Three of these stack up in every grease divider: 6,000 a year. Each carries a spool block and links it to the sections above and below, at up to 345 bar, outdoors.

Datum: centre of the back face, x across, y out, z up.
- Joints at z = ±11.7: supply (0, 22), drives (±17, 18), returns (±8, 18). The part below has its own O-ring recesses; the part above is flat. Tie rods, M5, pass at (±33, 23) and (0, 5).
- Spool block, flat, on the front at y = 28. Ports in x and z: supply (0, -6.5), signals (±8, -6.5), outlets (±16, -6.5), spool ends (±25.5, 4.5). Two M6 screws of class 12.9 enter 9.3 mm at (±25, -4.5).

Upper drives feed the spool ends, and signals feed the lower drives, each on its own side. Supply and returns run through. Both outlets feed one customer line, from either side, through a G1/8 fitting with face seal and 8 mm of thread. O-rings are 3.5 x 1.5.

One base must serve at any height in the stack, so every link starts and ends at the same places. Supply and returns are straight 2.5 mm holes from top to bottom. The drives are short holes from each joint, met by slanted drillings from the front. All start in a port, so none needs a plug.

A 3.4 mm drilling across the whole width joins both outlets. It has a G1/8 port at each end: one takes the line, the other a plug.

The top and front have O-ring recesses of 6.5 x 1.15 mm, which squeeze the 1.5 mm cord by 23%. On the front the closest ones are 1.5 mm apart.

Seven rings at 345 bar lift the spool block with 7 x 33.2 x 34.5 = 8 kN. The two M6 screws must clamp harder than that, or the joint opens. Tightened to 75% of proof load, each pulls 0.75 x 970 x 20.1 = 14.6 kN. Its thread takes that over π x 6 x 9.3 = 175 mm², or 83 MPa, so I choose steel, which shears at about 230 MPa. The free-cutting grade drills well, and zinc protects it. The block is milled to 76.2 x 28 x 23.4 mm.

The part in build123d (millimetres):

```python
"""Divider base."""

from math import radians, tan
from build123d import *

X, Y, Z = Vector(1, 0, 0), Vector(0, 1, 0), Vector(0, 0, 1)
ADD, CUT = Mode.ADD, Mode.SUBTRACT
G8 = (9.73, 0.907)
M6 = (6, 1)
ENGAGE8 = 8
HALF = 38.1
SECTION = 23.4
BASE_T = 28
INLET_H = 26
END_H = 22
SPOOL_Z = 4.5
OUTLET_Y = 12
OUTLET_Z = 3.5
ROW_Z, SWITCH_X, OUT_X, END_X, PASSAGE, RECESS = -6.5, 8, 16, 25.5, 2.5, (6.5, 1.15)
SUPPLY_Y, LINK_Y, LINK_X, RETURN_X, LINK_Z = 22, 18, 17, 8, 7.5
JOINT_PORTS = [(0, SUPPLY_Y)] + [(s * x, LINK_Y) for x in (LINK_X, RETURN_X) for s in (-1, 1)]
FACE_PORTS = [(0, ROW_Z)] + [(s * x, z) for x, z in ((SWITCH_X, ROW_Z), (OUT_X, ROW_Z), (END_X, SPOOL_Z)) for s in (-1, 1)]
TIE_RODS = [(-33, 23), (33, 23), (0, 5)]
BLOCK_SCREWS = [(-25, -4.5), (25, -4.5)]


def facing(origin, way, across=None):
    return Plane(origin=origin, x_dir=across, z_dir=way)


def outline(points, plane=Plane.XY):
    """A closed face; a third number rounds that corner."""
    face = Face(Wire.make_polygon([p[:2] for p in points]))
    for x, y, *radius in points:
        if radius:
            face = face.fillet_2d(radius[0], [face.vertices().sort_by_distance((x, y, 0))[0]])
    return plane * face


def revolved(points):
    return Solid.revolve(outline(points, Plane.XZ), 360, Axis.Z)


def prism(face, way, mode=ADD):
    add(Solid.extrude(face, way), mode=mode)


def box(x0, x1, y0, y1, z0, z1, mode=ADD):
    prism(outline([(x0, y0), (x1, y0), (x1, y1), (x0, y1)], Plane.XY.offset(z0)), Z * (z1 - z0), mode)


def hole(at, along, d, depth, flat=False):
    """Depth is that of the full diameter."""
    return {"at": Vector(at), "along": Vector(along).normalized(), "d": d, "depth": depth, "angle": 180 if flat else 118}


def point_of(h):
    return h["d"] / 2 * tan(radians(90 - h["angle"] / 2))


def tapped(at, along, thread, length, depth, flat=False):
    return hole(at, along, round(thread[0] - thread[1], 1), depth, flat) | {"thread": thread, "length": length}


def pipe_port(at, along):
    return tapped(at, along, G8, ENGAGE8 + 1.5, ENGAGE8 + 3)


def slanted(start, end, past=0.0):
    way = Vector(end) - Vector(start)
    return hole(start, way, PASSAGE, way.length + past) | {"slanted": True}


def drill(holes):
    cuts = []
    for h in holes:
        plane, r, lead = facing(h["at"], h["along"]), h["d"] / 2, -2 * ("slanted" in h)
        mouth = [(h["thread"][0] / 2, 0), (h["thread"][0] / 2, h["length"]), (r, h["length"])] if "thread" in h else [(r, lead)]
        cuts.append(plane * revolved([(0, lead), *mouth, (r, h["depth"]), (0, h["depth"] + point_of(h))]))
        if "countersink" in h:
            cuts.append(plane * revolved([(0, 0), (h["countersink"] / 2, 0), (0, h["countersink"] / 2)]))
    add(cuts, mode=CUT)


def recess(at, along):
    return hole(at, along, *RECESS, True)  # for a 3.5 x 1.5 O-ring


def base_holes():
    top, floor = SECTION / 2, BASE_T - RECESS[1]
    holes = [recess((x, y, top), -Z) for x, y in JOINT_PORTS] + [recess((x, BASE_T, z), -Y) for x, z in FACE_PORTS]
    holes += [hole((0, SUPPLY_Y, top), -Z, PASSAGE, SECTION), hole((0, BASE_T, ROW_Z), -Y, PASSAGE, BASE_T - SUPPLY_Y)]
    holes += [hole((x, y, top), -Z, 5.3, SECTION) for x, y in TIE_RODS]
    holes += [tapped((x, BASE_T, z), -Y, M6, 11, 12.5) for x, z in BLOCK_SCREWS]
    for s in (-1, 1):
        # Both outlets are joined, so that one is plugged and the other gives the doses of both strokes.
        holes += [pipe_port((s * HALF, OUTLET_Y, OUTLET_Z), -s * X), hole((s * HALF, OUTLET_Y, OUTLET_Z), -s * X, 3.4, HALF + 0.3)]
        holes += [slanted((s * OUT_X, floor, ROW_Z), (s * (OUT_X + 5), OUTLET_Y, OUTLET_Z)), hole((s * RETURN_X, LINK_Y, top), -Z, PASSAGE, SECTION)]
        # The section above drives this spool's ends, and this spool drives the section below.
        for up, x, z in ((1, END_X, SPOOL_Z), (-1, SWITCH_X, ROW_Z)):
            holes += [hole((s * LINK_X, LINK_Y, up * top), -up * Z, PASSAGE, top - LINK_Z), slanted((s * x, floor, z), (s * LINK_X, LINK_Y, up * LINK_Z))]
    return holes


BASE_BOX, INLET_BOX, END_BOX = [(-HALF, HALF, 0, BASE_T, *z) for z in ((-SECTION / 2, SECTION / 2), (0, INLET_H), (-END_H, 0))]
extent = BASE_BOX
holes = base_holes()

with BuildPart() as block:
    box(*extent)
    drill(holes)

result = block.part
```
